A wall is needed between a wafer sorter's electrical bay and its clean space, which is 5 Pa higher. Measure x from the middle, y from the front face, z from the floor.

- Posts, 920 mm apart: M5 threads at y 22.5, z 612 and 700. A catch's M5 screw passes at z 772.
- Rail above: back face at y 45, z 800 to 845.
- Deck behind: its underside is at z 568 and its front edge at y 74.5. It needs support and M4 threads at x -35 and 105, y 84. A hand may press 100 N there.
- Board plate: it lies on the front at y 70, with M4 holes at x -62, 88 and 412, z 678 and 768. Four M3 screw tips reach y 72.4 at x 192 and 282, z 614 and 764.
- A 4 mm pressure tube passes at x -258, z 745; an M4 earth screw sits at x -216, z 743.
- Two spare M3 threads are wanted, at x -367, z 655 and at x -383, z 638.

40 a year.

All the neighbours can be met by one folded sheet: 2 mm DC01, laser-cut, flanged on four sides and powder-coated, with its earth point left bare.

The wall stands at y 70 to 72. Its side flanges run forward to y 12, so that they lie on the posts and take their screws and the catches'. At 920 over their outsides, which is the whole gap between the posts, a coat of 0.07 a side would make the wall 0.14 too wide to slide in. So it is folded to 918.86 bare, which is 919 over the coat and leaves 0.5 a side; the screws then draw the flanges onto the posts. The top flange ends 0.5 behind the rail, which keeps the leak into the bay small.

The lower edge is folded back to y 96 as a ledge for the deck, which laps it by 21.5. If 100 N at the ledge's tip spreads over 100 mm of width, the bend sees 100 x 24/(100 x 2²/6) = 36 N/mm², well within mild steel.

The M4 threads for deck, board plate and earth are tapped straight into the sheet, as their loads are light. Holes of 4.5 clear the four screw tips and the pressure tube.

The part in FreeCAD (millimetres):

```python
"""Bulkhead."""

import math
import FreeCAD as App
import Part
from FreeCAD import Vector

X, Y, Z = Vector(1, 0, 0), Vector(0, 1, 0), Vector(0, 0, 1)
SIDES = (-1, 1)
CLEARANCE_D = {4: 4.5, 5: 5.5}


def grid(xs, ys, zs):
    """Every point with one of xs, one of ys and one of zs; a single number stands for itself."""
    xs, ys, zs = (v if isinstance(v, (tuple, list)) else [v] for v in (xs, ys, zs))
    return [Vector(x, y, z) for x in xs for y in ys for z in zs]


def about(half, middle=0):
    return middle - half, middle + half


def mid(span):
    return (span[0] + span[1]) / 2


WIDTH = 1100
CELL = 45
SIDE_X = WIDTH / 2
INNER_X = SIDE_X - 2 * CELL
NEAR_Y = CELL / 2
MID_BEAM_Z = (570, 660)
MID_RAIL_Z = (800, 845)
BEARER_X = (-72, 142)
PANEL_T = 2
PANEL_GAP = 0.5
COAT_T = 0.07
BULKHEAD_X = INNER_X - PANEL_GAP - COAT_T  # bare; once coated it still slides in between the posts, and its screws draw the flanges onto them
BULKHEAD_Y, BULKHEAD_Z, BULKHEAD_FLANGE_Y = 70, (MID_BEAM_Z[0] - PANEL_T, MID_RAIL_Z[0] + PANEL_T), 12
LEDGE_Y = 96  # the bulkhead's lower edge is folded back under the decks
CATCH_Z = 772
SCREW_THREAD = 4
LEDGE_SCREWS = grid(about(70, mid(BEARER_X)), LEDGE_Y - 12, BULKHEAD_Z[0])
BOARD_PLATE_SCREWS = grid((-62, 88, 412), BULKHEAD_Y, (678, 768))
PRESSURE_TAP_AT = Vector(-258, BULKHEAD_Y, 745)
SPARE_THREAD, BULKHEAD_SPARES = 3, [Vector(-367, BULKHEAD_Y, 655), Vector(-383, BULKHEAD_Y, 638)]
BOARD_SCREWS = grid(about(45, 237), BULKHEAD_Y, about(75, 689))
EARTH_POINT = Vector(-216, BULKHEAD_Y, 743)


def outline(points, radii):
    """A face through points, its square corners rounded to radii."""
    corners = []
    for i, (p, r) in enumerate(zip(points, radii)):
        a = (points[i - 1] - p).normalize()
        b = (points[(i + 1) % len(points)] - p).normalize()
        corners.append((p + a * r, p + (a + b) * (r * (1 - math.sqrt(0.5))), p + b * r))
    edges = []
    for i, (start, middle, end) in enumerate(corners):
        if radii[i]:
            edges.append(Part.Arc(start, middle, end).toShape())
        edges.append(Part.LineSegment(end, corners[(i + 1) % len(corners)][0]).toShape())
    return Part.Face(Part.Wire(edges))


def slab(axis, corners, span):
    """An outline extruded over span; corners are (y, z, radius) along X and (x, y, radius) along Z."""
    points = [Vector(span[0], u, v) if axis == X else Vector(u, v, span[0]) for u, v, _ in corners]
    return outline(points, [c[2] for c in corners]).extrude(axis * (span[1] - span[0]))


def holes(d, starts, way, depth):
    return [Part.makeCylinder(d / 2, depth, p, way) for p in starts]


def folded(axis, path, t, span):
    """Sheet of thickness t folded square along a path, with its metal on the left of the way; the inside radius is t."""
    points = [Vector(u, v, 0) for u, v in path]
    lefts = [Z.cross(b - a).normalize() for a, b in zip(points, points[1:])]
    first, last = points[0] + lefts[0] * t, points[-1] + lefts[-1] * t
    near, far = [(*path[0], 0)], [(first.x, first.y, 0)]
    for p, a, b in zip(points[1:], lefts, lefts[1:]):
        q, turns_left = p + (a + b) * t, a.cross(b).z > 0
        near.append((p.x, p.y, 2 * t if turns_left else t))
        far.append((q.x, q.y, t if turns_left else 2 * t))
    return slab(axis, [*near, (*path[-1], 0), (last.x, last.y, 0), *far[::-1]], span)


back, top, bend = BULKHEAD_Y + PANEL_T, BULKHEAD_Z[1], 2 * PANEL_T + 1
flanged = folded(Z, [(BULKHEAD_X, BULKHEAD_FLANGE_Y), (BULKHEAD_X, back), (-BULKHEAD_X, back), (-BULKHEAD_X, BULKHEAD_FLANGE_Y)], PANEL_T, (BULKHEAD_Z[0] - PANEL_T + bend, top - bend))
ledged = folded(X, [(LEDGE_Y, BULKHEAD_Z[0]), (back, BULKHEAD_Z[0]), (back, top), (CELL + PANEL_GAP, top)], PANEL_T, about(BULKHEAD_X - bend))
bulkhead = flanged.fuse(ledged).removeSplitter()

cuts = []
for s in SIDES:
    cuts += holes(CLEARANCE_D[5], grid(s * (BULKHEAD_X - PANEL_T), NEAR_Y, (612, 700, CATCH_Z)), X * s, 2 * PANEL_T)
cuts += holes(SCREW_THREAD, [*BOARD_PLATE_SCREWS, EARTH_POINT], Y, 2 * PANEL_T)
cuts += holes(SCREW_THREAD, LEDGE_SCREWS, Z * -1, 2 * PANEL_T)
cuts += holes(SPARE_THREAD, BULKHEAD_SPARES, Y, 2 * PANEL_T)
cuts += holes(CLEARANCE_D[4], [*BOARD_SCREWS, PRESSURE_TAP_AT], Y, 2 * PANEL_T)

result = bulkhead.cut(cuts).removeSplitter()
Part.show(result)
```
